Two of these fix a lifter's steering handle to an upright steel plate. Distances count from the plate's front face along the part's axis.

- Plate: 20 thick, hole 19. Behind it go a washer 3 thick and a self-locking M18 nut, 20 high overall.
- Handle: steel tube, 34 outside and 28 inside, whose end stands 26 in front of the plate. It is joined to this part for good.
- Load: 150 N up or down at the grip, 1003 in front of the plate, with many reversals as the operator steers.
- The handle must come off with a spanner, and must not work loose.
- In front of the plate, a diameter of 60 is free.
- 200 a year, indoors.

The grip's leverage makes 150 N × 1.003 m = 150 N·m at the plate, far too much for a bare M18 in bending. A wide collar turns it into a pull: pivoting on the edge of a 42 mm collar, the stud sees 150 / 0.021 = 7.1 kN, or 46 MPa in its 14 mm neck. The nut is tightened well beyond that, so the seat stays closed as the load reverses.

Collar, stud and spigot are one turned piece of S355. The collar is 26 long and meets the tube's end. In front of it a spigot of 27.7 x 20 centres the tube for welding.

Behind, the stud is plain for 14, then has its relief groove, and the thread starts at 19, just inside the plate. It ends at 45, two past the nut, so the nylon ring is fully engaged.

The model, in CadQuery:

```python
"""Handle stud. z = 0 seats on the lifting plate: the M18 stud behind, the collar and a spigot for the tube in front."""

from math import ceil
import cadquery as cq

M18 = (18, 2.5)
HANDLE_D = 34
HANDLE_WALL = 3
COLLAR_D = 42
COLLAR_L = 26
STUD_L, STUD_PLAIN, SPIGOT_L = 45, 14, 20


def relief(thread):
    """Diameter and width of the groove in which an outside thread ends, after DIN 76."""
    d, pitch = thread
    return round(d - 1.6 * pitch, 1), max(3, ceil(2 * pitch))


def threaded_end(thread, shoulder, tip):
    """The outline (r, z) of a stud from its shoulder to its tip: relief, thread and chamfer."""
    (neck, width), r, out = relief(thread), thread[0] / 2, 1 if tip > shoulder else -1
    return [(neck / 2, shoulder), (neck / 2, shoulder + out * width), (r, shoulder + out * width), (r, tip - out * (r - neck / 2)), (neck / 2, tip)]


stud, collar, spigot, top = M18[0] / 2, COLLAR_D / 2, HANDLE_D / 2 - HANDLE_WALL - 0.15, COLLAR_L + SPIGOT_L
result = (
    cq.Workplane("XZ")
    .polyline([(0, top), (spigot - 1, top), (spigot, top - 1), (spigot, COLLAR_L), (collar - 1.5, COLLAR_L), (collar, COLLAR_L - 1.5), (collar, 0),
               (stud, 0), (stud, -STUD_PLAIN), *threaded_end(M18, -STUD_PLAIN, -STUD_L), (0, -STUD_L)])
    .close()
    .revolve(360, (0, 0, 0), (0, 1, 0))
)
```
